This is the frame of a one-hand folding saw, 100,000 a year, at low cost. Datum: pivot axis in the blade's plane, +x to the spine, +y to the front.

- Blade: 1.2 mm thick, heel radius 16, reach 251. Folded it points 246° from +x, teeth 19 mm to the spine side. It opens 160° clockwise. Its plain edge, 246 to 248.5 mm out and 12.3 mm to the spine side, needs a stop.
- Pivot: shoulder 6 x 9, head 11 x 3.3, washer 12 x 0.7, nut 8 across flats x 5, starting 0.9 beyond the shoulder. All sunk.
- Lock lever: 10.4 wide, y -38.5 to 18, on a 3 mm pin at (16.5, -15.5). Its pressed tail stops at x = 12.5.
- Spring: 3.6 mm inside, standing at (12.5, -29) along +x.
- Loads: 590 N forward at the pivot, 440 N rearward at the pin.
- A 2 mm rubber skin is moulded over the hand area and must bond.
- 6 mm hook; 14 x 28 mm label; thickness up to 25 mm; wet sawdust.

The frame has to guide a blade, house a lever and take rubber, cheaply. One ABS injection moulding does this, and rubber bonds to ABS. It parts on the blade's plane, with a belly slide for the groove and a spine slide for the lever pocket.

At 20 mm thick, the 11 mm pocket leaves about 4.5 mm of cheek at the pin: 440 / (2 x 3 x 4.5) = 16 MPa, against a yield of about 40. The far cheek bears on only about 2.5 mm of the shoulder, and half of the 590 N gives about 20 MPa there, the weak spot for wear.

The groove is 9 mm wide, so cheeks stay near 3.5 mm under the rubber and sawdust falls out. Its floor is rounded 2.5 mm into the cheeks to keep the wall even. Two chamfered pads, 1.4 mm apart, bear on the heel. A rib across the groove stops the blade's plain edge before the teeth touch the floor. Toward the butt the belly stands out far enough for the cheeks with their rubber to cover the folded teeth to at least 2.5 mm past their roots, which makes the handle 44 mm deep there. A belly hollowed up to 10.5 mm further lies deeper than the tooth roots from about 175 to 233 mm out, and at 218 mm even the tips stand 0.7 mm clear of it, where they can cut the hand. The grip's designer is asked to fill out the rubber's belly by the same 10.5 mm, along the same line, so that the skin stays 2 mm thick. Raised inlays lock the rubber in place. The six-sided pocket holds the nut, so the screw is driven from one side alone.

The part in CadQuery (millimetres):

```python
"""Handle core."""

import math
import cadquery as cq

HALF = 10  # half its thickness; the far side mirrors the near one but for the nut's pocket
SKIN, WALL = 2, 3.5  # of the rubber and of the core
FULLNESS, SIDE_LEAN = 2.4, 0.06  # the edges round off as a superellipse that leans in for draft
RISES = (0, 0.22, 0.44, 0.64, 0.8, 0.91, 0.975, 1)  # heights of its sections, as shares of HALF
DRAFT, SLIDE_DRAFT = 1.5, 0.6
HEAD = [(23, -43, 19, -41), (22.5, -30, 19, -30), (22, -10, 18.5, -10), (22, 9, 18.5, 9), (22, 19.5, 18.5, 17.5),
        (17.5, 24, 15.5, 20.5), (8, 24, 8, 20.5), (-3, 20, -1.5, 17), (-13.5, 12.5, -10.5, 10.5), (-17.5, 1, -14, 0.5),
        (-17.5, -15, -14, -15), (-18.5, -32, -14, -32), (-21, -44, -15, -46)]
BELLY = [(-26.5, -53.5, -18.5, -57), (-39, -76.5, -29, -80), (-49.5, -105, -39, -108), (-57, -135, -46, -137),
         (-64.5, -162.5, -50, -166), (-73.5, -185, -60.5, -190), (-80.5, -200.5, -69.5, -209),
         (-86, -212.5, -79, -222.5)]  # the last four stand out far enough to cover the folded teeth
BUTT = [(-91, -220.5, -88, -229), (-101.5, -220.5, -98, -226.5), (-106, -223, -101, -228), (-106.5, -233, -101, -235),
        (-102.5, -250, -97.5, -248), (-95, -264, -91, -259.5), (-88, -268.5, -87, -262), (-80.5, -265, -82.5, -259.5),
        (-61.5, -248.5, -67, -242.5)]
SPINE = [(-41.5, -221.5, -50, -217), (-30.5, -194, -39.5, -191), (-23, -160, -32, -158), (-17, -127, -26, -124.5),
         (-8.5, -97, -18, -93.5), (-1.5, -77.5, -10, -72), (9, -63.5, 2.5, -57.5), (18.5, -53.5, 14, -50.5)]
FRONT_INLAY = [(-29, -44), (-23.5, -49.5), (-20.5, -55), (-20, -63.5), (-23.5, -71), (-30.5, -84), (-36.5, -100),
               (-40, -116), (-40, -128.5), (-35.5, -137), (-32.5, -145), (-31, -150), (-28.5, -151.5), (-26, -150),
               (-23, -141), (-21.5, -127), (-22.5, -114), (-23.5, -100), (-20.5, -85), (-12, -71), (0, -60),
               (12, -55.5), (25, -57)]
REAR_INLAY = [(-44.5, -140.5), (-46.5, -142), (-48, -146.5), (-50, -154), (-51.5, -166), (-50.5, -178), (-50.5, -191),
              (-54.5, -208), (-62, -224.5), (-72, -234.5), (-82, -239), (-87, -241.5), (-87.5, -246.5), (-85, -253.5),
              (-80.5, -256.5), (-75, -254.5), (-62, -240), (-49, -221), (-39, -200), (-33, -180), (-33.5, -165),
              (-37.5, -155.5), (-40.5, -148), (-42, -142)]
SEAM_INSET, SEAM_DEPTH, SEAM_STEP = 0.25, 0.5, 1.8  # shut-off groove along the rubber's edge
LABEL_Y, LABEL_W, LABEL_L, LABEL_R, LABEL_DEPTH, LABEL_DRAFT = -25.5, 16, 32, 3, 0.4, 50
ARROW, ARROW_DEEPEST = [(-12.5, -44), (-7, -59), (11, -47.5), (-4, -51.5)], (-5.5, -55.5, HALF - 1.3)  # sunk arrowhead
HANG_HOLE, HANG_LIP = [(-84, -244, 2), (-80, -253.5, 2), (-64.5, -238, 2.3)], 1  # corners and their radii; its rounded mouth
BEYOND_HEAD, REACH = 30, 150  # how far cutting shapes run past the handle
GROOVE_W, GROOVE_END = 9, (-85.5, -262)  # it cores out the cheeks as far as the butt, and takes a blade that is folded a little askew
FLOOR_R = 2.5  # the groove's floor is rounded into the cheeks, so that the wall stays even round the spine
NECK_WALL = 5  # of the spine at the head, where no rubber lies
SLIT_W = 2.9  # the open blade leaves the head through this
THROAT_FRONT, THROAT_REAR, THROAT_X = 7.5, -47.5, 18  # the groove is as wide as the pocket inside the head
POCKET_W, POCKET_FRONT, POCKET_REAR, POCKET_NOSE = 11, 20, -39, [(5, 20, 8), (-11, 10.2, 0.8)]
PAD_R, PAD_GAP, PAD_LEAD = 10, 1.4, 0.6  # pads that bear on the blade's heel, chamfered to lead it in
LAND_ALONG = (246, 248.5)  # the folded blade's plain tip rests on a rib across the groove, between these x of its own
SILL_ALONG, SILL_GAP = (20.5, 24), 1  # the wall between groove and pocket stops short of its heel
SHOULDER_L = 9
TAKE_UP = 0.9  # from shoulder to nut: 0.2 closes the pads on the blade, the rest is for scatter and wear
WASHER_H = 0.7
NUT_AF = 8
NUT_H = 3.5
NUT_FLOOR = 3.9
NUT_PLAY = 0.1
BORE_D, BORE_FLOOR, PIVOT_HOLE = 14, SHOULDER_L + TAKE_UP - NUT_FLOOR - WASHER_H, 6.05
BLADE_TURN = 246  # where the folded blade points
ROOT_Y = 12.3
TIP_Y = 19
HEEL_R = 16
PIN_AT = (16.5, -15.5)
PIN_D = 3
SKIRT_X = -4
SPRING_Y = -29
PIP_D, PIP_H = 3.4, 2  # a pip locates each end of the spring
SEAT_X = PIN_AT[0] + SKIRT_X  # the spring stands on this floor, and the pressed tail stops on it


def tan(degrees):
    return math.tan(math.radians(degrees))


ON_BLADE = cq.Location((0, 0, 0), (0, 0, 1), BLADE_TURN)
ON_SPRING = cq.Location((SEAT_X, SPRING_Y, 0), (0, 1, 0), 90)
LAND = [(ON_BLADE * cq.Location((x, ROOT_Y, 0))).toTuple()[0][:2] for x in LAND_ALONG]
SILL = [(ON_BLADE * cq.Location((x, HEEL_R + SILL_GAP, 0))).toTuple()[0][:2] for x in SILL_ALONG]
LEAN, STEP_LEAN = REACH * tan(SLIDE_DRAFT), 0.2  # draft of a long and of a short wall of groove or pocket


def flat_face(points):
    """A flat face with these corners."""
    return cq.Face.makeFromWires(cq.Wire.makePolygon(points, close=True))


def rounded(corners, z=0):
    """An outline at height z through corners (x, y) or (x, y, radius), ready to extrude."""
    face = flat_face([cq.Vector(c[0], c[1], z) for c in corners])
    for x, y, r in (c for c in corners if len(c) == 3):
        corner = cq.selectors.NearestToPointSelector((x, y, z)).filter(face.Vertices())
        face = face.fillet2D(r, corner)
    return cq.Workplane(obj=face.outerWire()).toPending()


def wedge(x, width, draft):
    """A slab about z = 0 that has this width at x, and widens by draft on each side toward +x (toward -x, if negative)."""
    runs = (-REACH / 3, 1.5 * REACH) if draft > 0 else (-1.5 * REACH, REACH / 3)
    (x0, z0), (x1, z1) = ((x + run, width / 2 + run * tan(draft)) for run in runs)
    return (
        cq.Workplane("XZ", origin=(0, 2 * REACH, 0))
        .polyline([(x0, -z0), (x1, -z1), (x1, z1), (x0, z0)])
        .close()
        .extrude(4 * REACH)
    )


def knots(points, closed):
    """The distance along a row of points to each of them."""
    along = [0.0]
    for a, b in zip(points, points[1:] + points[:closed]):
        along.append(along[-1] + math.dist(a[:2], b[:2]))
    return along


def under(row, depth):
    """The point so far inside the handle's rim."""
    rim, flat = cq.Vector(*row[:2]), cq.Vector(*row[2:])
    return rim + (flat - rim).normalized() * depth


def form(depth=0):
    """The upper half of the handle's outer form, or of the form that lies so far under its surface."""
    rows, sections = HEAD + BELLY + BUTT + SPINE, []
    for rise in RISES:
        inward = (1 - SIDE_LEAN) * (1 - (1 - rise**FULLNESS) ** (1 / FULLNESS)) + SIDE_LEAN * rise
        height = cq.Vector(0, 0, rise * (HALF - depth))
        points = [under(r, depth) * (1 - inward) + cq.Vector(*r[2:]) * inward + height for r in rows]
        edge = cq.Edge.makeSpline(points, periodic=True, parameters=knots(rows, True))
        sections.append(cq.Wire.assembleEdges([edge]))
    return cq.Solid.makeLoft(sections)


def borders(inset):
    """The front and the rear line where the rubber ends, moved so far into the bare plastic."""
    lines = []
    for points, closed in ((FRONT_INLAY, False), (REAR_INLAY, True)):
        along = knots(points, closed)
        line = cq.Edge.makeSpline([cq.Vector(*p) for p in points], periodic=closed, parameters=along)
        moved = []
        for p, t in zip(points, along):
            tangent = line.tangentAt(t, mode="parameter")
            moved.append(cq.Vector(*p) + cq.Vector(-tangent.y, tangent.x) * inset)
        lines.append(cq.Edge.makeSpline(moved, periodic=closed, parameters=along))
    return lines


def bare():
    """Drafted prisms over the head and both inlays, where no rubber lies."""
    levels = []
    for z in (-1, HALF + 1):
        front, rear = borders((z - HALF) * tan(DRAFT))
        head = cq.Wire.makePolygon([front.endPoint(), cq.Vector(BEYOND_HEAD, BEYOND_HEAD),
                                    cq.Vector(-BEYOND_HEAD, BEYOND_HEAD), front.startPoint()])
        wires = (cq.Wire.assembleEdges([front, *head.Edges()]), cq.Wire.assembleEdges([rear]))
        levels.append([wire.moved(cq.Location((0, 0, z))) for wire in wires])
    return cq.Compound.makeCompound([cq.Solid.makeLoft(list(pair), True) for pair in zip(*levels)])


def seam(body, line, closed):
    """A V-groove that follows a line over the surface of the handle."""
    steps, sections = round(line.Length() / SEAM_STEP), []
    for t in ((k + 0.5) / steps for k in range(steps)):
        foot = line.positionAt(t)
        upright = cq.Edge.makeLine(foot + cq.Vector(0, 0, HALF / 2), foot + cq.Vector(0, 0, HALF + 1))
        ends = [v.Center() for v in body.intersect(upright).Vertices()]
        if ends:
            point = max(ends, key=lambda end: end.z)
            out = body.facesIntersectedByLine(foot.toTuple(), (0, 0, 1))[-1].normalAt(point)
            across = out.cross(line.tangentAt(t)).normalized()
            sections.append([point + (out * up + across * side) * SEAM_DEPTH for up, side in ((-1, 0), (1, 2), (1, -2))])
    rails = [cq.Edge.makeSpline(list(p), periodic=closed, parameters=[float(k) for k in range(len(p) + closed)])
             for p in zip(*sections)]
    sides = [cq.Face.makeRuledSurface(a, b) for a, b in zip(rails, rails[1:] + rails[:1])]
    caps = [] if closed else [flat_face(sections[k]) for k in (0, -1)]
    return cq.Solid.makeSolid(cq.Shell.makeShell(sides + caps)).fix()


def outside():
    """The upper half of the finished handle's outside."""
    body = form()
    front, rear = borders(SEAM_INSET)
    return cq.Workplane(obj=body.cut(seam(body, front, False), seam(body, rear, True)))


def pads():
    """The two bosses that bear on the blade's heel."""
    return (
        cq.Workplane("XY", origin=(0, 0, PAD_GAP / 2))
        .circle(PAD_R)
        .extrude(HALF)
        .faces("<Z")
        .chamfer(PAD_LEAD)
        .mirror("XY", (0, 0, 0), union=True)
    )


def pocket():
    """The room for the lever and its spring, open toward the spine."""
    plan = [(REACH, POCKET_REAR - LEAN), (REACH, POCKET_FRONT + LEAN), *POCKET_NOSE, (0, PAD_R), (0, SILL[0][1]),
            (SEAT_X, SILL[0][1] - STEP_LEAN), (SEAT_X, POCKET_REAR)]
    pip = cq.Solid.makeCone(PIP_D / 2, PIP_D / 3, PIP_H).moved(ON_SPRING)
    return (
        rounded(plan, -HALF)
        .extrude(2 * HALF)
        .intersect(wedge(SEAT_X, POCKET_W, SLIDE_DRAFT))
        .cut(pads())
        .cut(pip)
    )


def groove():
    """The room for the blade, open toward the belly and through the front of the head."""
    floor = [under(row, SKIN + WALL) for row in BUTT[-1:] + SPINE[:-1]] + [under(SPINE[-1], NECK_WALL)]
    behind = POCKET_REAR - WALL
    rib = rounded([*LAND, (0, LAND[1][1] - LEAN), (0, LAND[0][1] + LEAN)], -HALF - 1).extrude(2 * HALF + 2)
    trough = (
        cq.Workplane("XY", origin=(0, 0, -HALF))
        .moveTo(*GROOVE_END)
        .spline([(p.x, p.y) for p in floor], includeCurrent=True)
        .lineTo(floor[-1].x, THROAT_REAR + 1)
        .lineTo(-REACH, THROAT_REAR + 1)
        .lineTo(-REACH, GROOVE_END[1] - LEAN)
        .close()
        .extrude(2 * HALF)
        .intersect(wedge(-TIP_Y, GROOVE_W, SLIDE_DRAFT).rotate((0, 0, 0), (0, 0, 1), BLADE_TURN - 90))
        .edges("%BSPLINE")
        .fillet(FLOOR_R)
        .cut(rib)
    )
    throat = rounded([(-REACH, THROAT_FRONT + LEAN), (-REACH, THROAT_REAR - LEAN), (THROAT_X, THROAT_REAR, 1),
                      (THROAT_X, behind - STEP_LEAN, 1), (SEAT_X - WALL, behind), (SEAT_X - WALL, SILL[1][1] - STEP_LEAN),
                      SILL[1], SILL[0], (0, SILL[0][1]), (0, THROAT_FRONT)], -HALF)
    slit = rounded([(-REACH, 0), (0, 0), (0, PAD_R + 1), (BEYOND_HEAD, PAD_R + 1), (BEYOND_HEAD, BEYOND_HEAD),
                    (-REACH, BEYOND_HEAD + LEAN)], -HALF)
    return (
        trough
        .union(throat.extrude(2 * HALF).intersect(wedge(0, POCKET_W, -SLIDE_DRAFT)))
        .union(slit.extrude(2 * HALF).intersect(wedge(0, SLIT_W, -SLIDE_DRAFT)))
        .cut(pads())
        .cut(pocket())
    )


def hang_hole():
    """The upper half of the hanging hole, with its rounded mouth."""
    block = cq.Workplane("XY", origin=(*HANG_HOLE[0][:2], 0)).box(
        BEYOND_HEAD * 2, BEYOND_HEAD * 2, HALF + HANG_LIP / 10, centered=(True, True, False)
    )
    plate = block.cut(rounded(HANG_HOLE).extrude(HALF + 1, taper=-DRAFT))
    mouth = plate.faces(">Z").val().innerWires()[0].Edges()
    return block.cut(plate.newObject(mouth).fillet(HANG_LIP))


def cheek():
    """The outside of the core's upper half."""
    room = cq.Workplane("XY", origin=(0, 0, -0.5)).box(2 * REACH, 4 * REACH, 2 * REACH, centered=(True, True, False))
    rubber = room.cut(bare(), clean=False).cut(form(SKIN), clean=False)  # where the rubber lies

    rim, deepest = [cq.Vector(x, y, HALF) for x, y in ARROW], cq.Vector(*ARROW_DEEPEST)
    slopes = [flat_face([a, b, deepest]) for a, b in zip(rim, rim[1:] + rim[:1])]
    arrow = cq.Solid.makeSolid(cq.Shell.makeShell([flat_face(rim), *slopes]))

    label = rounded(
        [(x * LABEL_W / 2, LABEL_Y + y * LABEL_L / 2, LABEL_R) for x, y in ((-1, -1), (1, -1), (1, 1), (-1, 1))],
        HALF - LABEL_DEPTH,
    ).extrude(1, taper=-LABEL_DRAFT)

    holes = cq.Workplane("XY").circle(PIVOT_HOLE / 2).moveTo(*PIN_AT).circle(PIN_D / 2).extrude(HALF + 1)

    return (
        outside()
        .cut(rubber, clean=False)
        .cut(arrow, clean=False)
        .cut(hang_hole(), clean=False)
        .cut(label, clean=False)
        .cut(holes, clean=False)
    )


def counterbored(half, floor):
    bore = (
        cq.Workplane("XY", origin=(0, 0, floor))
        .circle(BORE_D / 2 - (HALF - floor) * tan(DRAFT))
        .extrude(HALF, taper=-DRAFT)
    )
    return half.cut(bore, clean=False).solids()


def with_seats(half):
    """A half with the counterbore for the screw, and its mirror image with a shallower one round the pocket for the nut."""
    near, shallow = counterbored(half, BORE_FLOOR), counterbored(half, NUT_FLOOR + NUT_H)
    nut = (
        cq.Workplane("XY", origin=(0, 0, NUT_FLOOR))
        .polygon(6, (NUT_AF + NUT_PLAY) / math.cos(math.pi / 6))
        .extrude(HALF, taper=-SLIDE_DRAFT)
    )
    return near, shallow.cut(nut, clean=False).solids().mirror("XY", (0, 0, 0))


half = cheek().cut(groove(), clean=False).cut(pocket(), clean=False)
near, far = with_seats(half)

result = near.union(far, clean=False, glue=True)
```
